This part turns a cam's small lift into the jump of a frog picture in a classroom model. Distances are from its pivot axis, positive towards the frog.

- Pivot: a fixed 4.45 mm journal, 3.4 mm long, between shoulders of 7 and 6 mm diameter.
- At +35 mm an M3 screw carries the cam roller, which pushes up with about 2 N.
- At +75 mm an M3 screw holds a return cord that pulls down with up to 0.7 N.
- The picture, 26 × 43 mm and under 1 g, is fixed to the front face with its centre at +99 mm, 4 mm above the line of the screws.
- Pupils add their own parts with M3 screws on a 5 mm pitch. The frame's edge is at -31 mm; at least four points must lie beyond it. There is room to -80 mm.
- Sideways wobble at the picture: 2.5 mm at most.
- It should stand out against clear walls.
- 60 a year, used indoors at 60 swings a minute.

Roller, cord and the pupils' parts all want M3 holes in one line, so the lever is a perforated strip. Thirty holes on a 5 mm pitch run from -55 to +90 mm. Five of them lie beyond the frame's edge at -31 mm.

Red ABS sheet of 3 mm is easy to see and leaves 0.4 mm of end play on the journal. The strip is 155 × 10 mm and ends at +95 mm, which gives the picture 9 mm of overlap for glue. The holes are 3.1 mm, drilled before the outline is routed.

Only the pivot hole is larger, reamed to 4.5 mm. With 0.05 mm of play over 3 mm of thickness the lever yaws about 1°, or 1.7 mm at the picture.

That hole is also the weak section: 5.5 mm of width remains. A sideways push of 6 N on the tail's end gives 6 × 60 / 8.25 = 44 MPa and bends it for good. The working loads stay far below this.

The part in build123d (millimetres):

```python
"""Lever. Its origin is the pivot hole."""

from build123d import *

HOLE_PITCH = 5
LEVER_HOLES = 30  # the last under the frog
LEVER_HOLE_D = 3.1
LEVER_W = 10
LEVER_T = 3  # pushed from the side, its frog end comes to rest on a panel; its tail bends for good under about 6 N
TAIL_HOLES = 11
LEVER_TAIL = (TAIL_HOLES + 1) * HOLE_PITCH
LEVER_L = (LEVER_HOLES + 1) * HOLE_PITCH
PIVOT_HOLE_D = 4.5  # reamed H7

with BuildPart() as lever:
    with BuildSketch():
        with Locations((LEVER_L / 2 - LEVER_TAIL, 0)):
            Rectangle(LEVER_L, LEVER_W)
    extrude(amount=LEVER_T)
    with Locations((LEVER_L / 2 - LEVER_TAIL, 0)):
        with GridLocations(HOLE_PITCH, 0, LEVER_HOLES, 1):
            Hole(LEVER_HOLE_D / 2)
    Hole(PIVOT_HOLE_D / 2)

result = lever.part
```
